To open a welding gun's jaw, 6 bar air pushes a 62.7 mm plunger out of this small cylinder, which stands inside the rear of a larger one, on the rear cap. Heights count from the cap's floor: the middle of the plunger's O-ring groove, 4.7 mm wide, travels between 6 and 56 mm, the large piston behind which the plunger hangs comes down to 62 mm, and a barrel of 90 mm bore and 94 mm outside, pressed down by tie rods, ends at 3 mm, above a 94 mm recess in the cap. The floor has a face seal between 68 and 75 mm diameter and a breather groove round 82 mm, through which the space outside the small cylinder must breathe; 120 are needed a year.

The length has little freedom. The seal's groove reaches 58.4 mm, and a 1.5 mm lead-in must lie beyond that, while the large piston comes down to 62 mm. I make it 61 mm, which leaves about 1 mm at each limit.

It is turned from thick aluminium tube, with the 63 mm bore and the centring diameters in one chucking so that plunger and large piston share an axis. The bore is hard anodised for the O-ring. A 4 mm wall carries 6 bar at about 5 MPa.

A 3 mm flange fills the cap's recess and covers the face seal, and the barrel standing on it clamps it down, so no screws are needed. Above it a 5 mm step centres the barrel. Two 4 mm holes, 41 mm from the axis, pass through flange and step to the breather groove.

The model, in CadQuery:

```python
"""Return liner. The small cylinder that opens the jaw. The room round it breathes through the flange."""

import cadquery as cq

LEAD_IN = 0.5
COATED = 0.15
BORE = 90
BARREL_D = 94
PLUNGER_D = 63
LINER_D = 71
LINER_L = 61
LINER_FLANGE_T = 3
VENT_R = 41

web = LINER_FLANGE_T + 5
plunger_r = PLUNGER_D / 2
flange_r = (BARREL_D - COATED) / 2
spigot_r = (BORE - COATED) / 2
liner_r = LINER_D / 2

# Half section of the turned piece, as (radius, z)
part = (
    cq.Workplane("XZ")
    .polyline([
        (plunger_r + LEAD_IN, 0),
        (flange_r - LEAD_IN, 0),
        (flange_r, LEAD_IN),
        (flange_r, LINER_FLANGE_T),
        (spigot_r, LINER_FLANGE_T),
        (spigot_r, web - LEAD_IN),
        (spigot_r - LEAD_IN, web),
        (liner_r, web),
        (liner_r, LINER_L - LEAD_IN),
        (liner_r - LEAD_IN, LINER_L),
        (plunger_r + 1.5, LINER_L),
        (plunger_r, LINER_L - 1.5),
        (plunger_r, LEAD_IN),
    ])
    .close()
    .revolve(360, (0, 0), (0, 1))
)

vents = (
    cq.Workplane("XY")
    .pushPoints([(0, s * VENT_R) for s in (-1, 1)])
    .circle(4 / 2)
    .extrude(web)
)

result = part.cut(vents)
```
